Two shafts in a rover's wheel drive meet end to end, and because a bracket between them springs, they may stand 1 mm out of line. Each ends in a metal hub, and the hubs' faces are 9 mm apart. Across each face runs a dog 3.95 mm wide and 3 mm high, broken in the middle by the hub's 6 mm bore; the two dogs are crossed at 90°. Design the piece between them, which passes on 0.22 N m at 300 rpm. A rubber sleeve of 12 mm bore, stretched over both hubs, encloses it. During assembly a 6 mm rod through hubs and piece lines them up. The yearly need is four.

The crossed dogs call for a disc with a slot across each face, so that it can slide one way on each hub and take up the 1 mm. I make it 8 mm long, which leaves 0.5 mm at each hub. The slots are 4 mm wide, for 0.05 mm of play, and 3 mm deep. The dogs enter by 2.5 mm, and a web of 2 mm remains between the slots.

Acetal slides on metal without oil. Each half of a dog presses with 220 / (2 × 3.85) = 29 N on about 2 x 3.1 mm, or under 5 MPa with the shafts in line.

The outside is 11.5 mm, free in the sleeve, and the bore of 6.1 mm passes the lining-up rod. The slots' mouths widen to 5 mm over the first 0.5 mm, so the dogs find their way in. It is turned and drilled from rod, then slotted on the mill.

The model, in OpenSCAD:

```openscad
// Coupling slider.  On the bench a 6 mm rod lines it up with the hubs while the sleeve goes on.

$fn = 96;

SHAFT_D = 6;
COUPLING_X = 48;
COUPLING_L = 29;
GRIP_X = 42;
GRIP_L = 13;
DOG_W = 4;
DOG_H = 3;
DOG_GAP = 0.5;
DOG_LEAD = 0.5;
SHAFT_END = GRIP_X + GRIP_L;
SUN_SHAFT_X = COUPLING_X + COUPLING_L - GRIP_L;
SLIDER_D = 11.5;
SLIDER_L = SUN_SHAFT_X - SHAFT_END - 2 * DOG_GAP;
SLIDER_BORE = SHAFT_D + 0.1;

half = DOG_W / 2;
eps = 0.01;

module dog_slot() {
    linear_extrude(height = 2 * SLIDER_D, center = true)
        polygon([
            [-half - DOG_LEAD, -eps],
            [half + DOG_LEAD, -eps],
            [half + DOG_LEAD, 0],
            [half, DOG_LEAD],
            [half, DOG_H],
            [-half, DOG_H],
            [-half, DOG_LEAD],
            [-half - DOG_LEAD, 0]
        ]);
}

module slider() {
    difference() {
        cylinder(d = SLIDER_D, h = SLIDER_L);
        translate([0, 0, -eps])
            cylinder(d = SLIDER_BORE, h = SLIDER_L + 2 * eps);
        rotate([90, 0, 90])
            dog_slot();
        translate([0, 0, SLIDER_L])
            rotate([-90, 0, 0])
                dog_slot();
    }
}

slider();
```
